Design the large wheel of the last spur stage in a vehicle axle. It turns the differential at 47 rpm with 275 Nm, and 510 Nm when the brake grabs.

The datum is the flange face that it sits against.
- The pinion has 17 teeth, module 2, 20 degrees, and spans -1 to 31 mm. Its axis is 114 mm away.
- The differential's cap offers a 59.96 mm spigot, 30 mm long, and a flange of 144 mm. Six M8 screws on a 126 mm circle come through it and stand out by 10 mm.
- Another gear turns from 34 mm onward.
- The case leaves a radius of 104 mm.

It runs in gear oil, and weight matters. Yearly need: 240.

A centre distance of 114 mm with a 17-tooth pinion at module 2 leaves 97 teeth. The tip diameter is 198 mm, 5 mm inside the case all round. The 30 mm face matches the spigot and stays 4 mm from the next gear.

Contact pressure picks the steel. At 275 Nm the tooth force is 2,835 N and the flanks see about 860 MPa; at 510 Nm they see about 1,170. That is too much for plain heat-treated steel, so I take 16MnCr5, hobbed and case-hardened. Tooth bending is mild: 5,258 N / (30 x 2 x 0.44) = 199 MPa.

The 60 mm bore is ground after hardening, as it centres the teeth. Six M8 threads, 16 mm deep, take the screws. Between them, six 24 mm holes remove 0.6 kg and leave a 17 mm rim under the teeth.

The model, in CadQuery:

```python
"""Final gear."""

import math
import cadquery as cq


def sin(angle):
    return math.sin(math.radians(angle))


def cos(angle):
    return math.cos(math.radians(angle))


def circle_of(count, diameter, first=0, centre=(0, 0)):
    """Places evenly spaced on a pitch circle."""
    return [(centre[0] + diameter / 2 * cos(first + 360 * k / count), centre[1] + diameter / 2 * sin(first + 360 * k / count)) for k in range(count)]


PITCH = {3: 0.5, 4: 0.7, 5: 0.8, 6: 1, 8: 1.25, 10: 1.5, 12: 1.75, 16: 2}
TAP_DRILL = {4: 3.3, 5: 4.2, 6: 5, 8: 6.8, 10: 8.5}
FINAL_TEETH = 97
FINAL_MODULE = 2
BACKLASH = 0.12
FINAL_W = 30
CARRIER_PCD = 126
GEAR_PILOT = 60
CARRIER_BOLTS = circle_of(6, CARRIER_PCD, 30)
FINAL_HOLES, FINAL_HOLE = circle_of(6, 130), 24
FINAL_THREAD = 16


def tapped(body, d, depth, spots):
    """Blind threads, drilled three pitches deeper."""
    body = body.pushPoints(spots).circle(d / 2).cutBlind(depth)
    return body.pushPoints(spots).circle(TAP_DRILL[d] / 2).cutBlind(depth + 3 * PITCH[d])


def flank(module, teeth, backlash, root, tip):
    """Points (radius, degrees from the tooth's middle) up a 20 degree involute flank."""
    pitch = module * teeth / 2
    base = pitch * cos(20)
    roll = lambda r: math.tan(angle := math.acos(min(base / r, 1))) - angle
    start = max(base, root)
    radii = [start + (tip - start) * f for f in (0, 0.1, 0.3, 0.6, 1)]
    return [(r, math.degrees((math.pi * module / 2 - backlash) / (2 * pitch) + roll(pitch) - roll(r))) for r in radii]


def gear_outline(sketch, module, teeth, backlash=BACKLASH):
    root, tip = module * (teeth / 2 - 1.25), module * (teeth / 2 + 1)
    points = flank(module, teeth, backlash, root, tip)
    at = lambda r, angle: (r * cos(angle), r * sin(angle))
    step = 360 / teeth
    sketch = sketch.moveTo(*at(root, -points[0][1]))
    for k in range(teeth):
        middle = k * step
        rising = [at(r, middle - angle) for r, angle in points]
        falling = [at(r, middle + angle) for r, angle in points[::-1]]
        sketch = (
            sketch.spline(rising[1:], includeCurrent=True)
            .threePointArc(at(tip, middle), falling[0])
            .spline(falling[1:], includeCurrent=True)
            .threePointArc(at(root, middle + step / 2), at(root, middle + step - points[0][1]))
        )
    return sketch.close()


def cut_teeth(body, module, teeth, width):
    rim = cq.Workplane("XY").circle(module * (teeth / 2 + 2))
    gaps = gear_outline(rim, module, teeth).extrude(width, combine=False)
    return body.cut(gaps)


gear = (
    cq.Workplane("XY")
    .circle(FINAL_MODULE * (FINAL_TEETH + 2) / 2)
    .circle(GEAR_PILOT / 2)
    .extrude(FINAL_W)
    .faces("|Z")
    .edges()
    .chamfer(0.8)
)
gear = gear.pushPoints(FINAL_HOLES).circle(FINAL_HOLE / 2).cutThruAll()
gear = tapped(gear, 8, FINAL_THREAD, CARRIER_BOLTS)
gear = cut_teeth(gear, FINAL_MODULE, FINAL_TEETH, FINAL_W)

result = gear
```
